- The bearing half of a hollow front caster wheel for a robotic mower. A second half closes it at the wheel's mid-plane and carries no bearing.
- Datum: wheel axis and mid-plane; plus is toward this half.
- Rolling radius: 52 mm.
- Two bearings, 19 mm outside and 5 mm wide, sit at +9 to +14 and at −7 to −2 mm.
- A 10 mm axle enters from the plus side. It stands still, with a 16 mm long cross pin at +16.5 mm, and its upright leg starts at +30 mm.
- The other half has a rebate at the joint, 50.4 mm in radius and 3.3 mm deep.
- Load: up to 180 N upward and 100 N rearward at the tread. Speed is about 130 rpm.
- It should sink little into soft turf, and grass must not collect inside.
- 120,000 a year.

Soft turf asks for width, and the axle's leg limits it. This half is 23 mm wide, for 46 mm in all, and stays 7 mm clear of the leg. The tread runs into the side with a 7 mm radius.

Both bearings sit in this one moulding, so their seats are in line whatever the joint does. They lie either side of the mid-plane, which puts the wheel's load between them. Each is pressed in from its own end against an 11 mm long shoulder. The seats are 18.90 mm across, which gives 0.10 mm of press while the plastic is dry, and widen slightly at the mouth.

This half is of PBT. PA6 is tough, wears well on paving and welds to itself. But it swells with water, by about 0.7% in ordinary air and over 2% when soaked. Seats in it would grow by 0.13 mm or more, lose their grip, and let the bearings' outer rings creep round. PBT also wears and welds well, and swells by 0.2% at most, or 0.04 mm here, so 0.06 mm of press remains in the wet. The other half must be of PBT too, for the two to weld; this is asked of its designer, and its shape stays as it is. Walls are about 3 to 4 mm, and six 1.5 mm ribs tie the hub to the tread.

The hub's mouth flares outward, which leaves room for the standing pin. At the joint a 3 mm lip enters the other half's rebate. It centres the halves, and 0.3 mm of depth remains at its end.

The part in FreeCAD (millimetres):

```python
"""Caster wheel."""

import math
import FreeCAD as App
import Part
from FreeCAD import Vector


def tan(degrees):
    return math.tan(math.radians(degrees))


WALL = 3
BORE_DRAFT = 0.6
CASTER_R = 52
CASTER_W = 46
BEARINGS = {"6001": (12, 17.1, 28, 8), "6800": (10, 12.6, 19, 5)}  # bore, shoulder, outside, width
CASTER_BEARINGS = (9, -7)


def outline(points):
    """A flat face in XZ; a third number in a point is that corner's own radius."""
    edges, corners = [], []
    for before, here, after in zip([points[-1], *points], points, [*points[1:], points[0]]):
        at, r = Vector(here[0], 0, here[1]), here[2] if len(here) > 2 else 0
        if r:
            a, b = ((Vector(p[0], 0, p[1]) - at).normalize() for p in (before, after))
            half = a.getAngle(b) / 2
            corners.append((at + a * (r / math.tan(half)), at + (a + b).normalize() * (r / math.sin(half) - r), at + b * (r / math.tan(half))))
        else:
            corners.append((at, None, at))
    for (start, middle, end), following in zip(corners, [*corners[1:], corners[0]]):
        if middle is not None:
            edges.append(Part.Arc(start, middle, end).toShape())
        edges.append(Part.LineSegment(end, following[0]).toShape())
    return Part.Face(Part.Wire(edges))


def turned(profile):
    """A section of (r, z) points, revolved about z."""
    return outline(profile).revolve(Vector(0, 0, 0), Vector(0, 0, 1), 360)


def rib(start, end, root, tip, thick=1.8, draft=BORE_DRAFT):
    """A rib along x from start to end, thick across at its tip."""
    half = thick / 2 + abs(tip - root) * tan(draft)
    section = Part.makePolygon([
        Vector(start, -half, root),
        Vector(start, half, root),
        Vector(start, thick / 2, tip),
        Vector(start, -thick / 2, tip),
        Vector(start, -half, root),
    ])
    return Part.Face(section).extrude(Vector(end - start, 0, 0))


def round_about(shape, count, start=0):
    return [shape.rotated(Vector(0, 0, 0), Vector(0, 0, 1), start + 360 * k / count) for k in range(count)]


def caster_tread():
    """The outside and the inside of half a caster wheel, as (r, z, corner radius)."""
    half = CASTER_W / 2
    return [(CASTER_R, 0, 0), (CASTER_R - 1.5, half - 1, 7), (38, half, 0)], [(38, half - WALL, 0), (CASTER_R - 4.3, half - 3.8, 4)]


outside, within = caster_tread()
half, (near, far) = CASTER_W / 2, CASTER_BEARINGS
r = BEARINGS["6800"][2] / 2
hub = [(r + 9, half, 0), (r + 6, near + 5, 0), (r + 0.05, near + 5, 0), (r - 0.05, near + 3, 0), (r - 0.05, near, 0), (r - 0.9, near, 0), (r - 1.1, far + 5, 0), (r - 0.05, far + 5, 0), (r - 0.05, far + 2, 0),
       (r + 0.05, far, 0), (r + 2.8, far, 0), (r + 3, near + 2, 0), (r + 8, near + 2, 0), (r + 11, half - WALL, 0)]
lip = [(CASTER_R - 3.1, 0, 0), (CASTER_R - 2.9, -3, 0), (CASTER_R - 1.8, -3, 0), (CASTER_R - 1.7, 0, 0)]
wheel = turned([*outside, *hub, *within, *lip])  # seats for two 6800 bearings, with 0.1 of press in dry PBT
room = turned([(r + 1.5, 2), (CASTER_R - 2, 2), (CASTER_R - 4, half - 5), (42, half - 1.5), (r + 10, half - 1.5), (r + 7, near + 3.5), (r + 1.5, near + 3.5)])
spoke = rib(r + 1.6, CASTER_R, half, 3, 1.5).common(room)
wheel = wheel.multiFuse(round_about(spoke.Solids[0], 6)).removeSplitter()

result = wheel
Part.show(result)
```
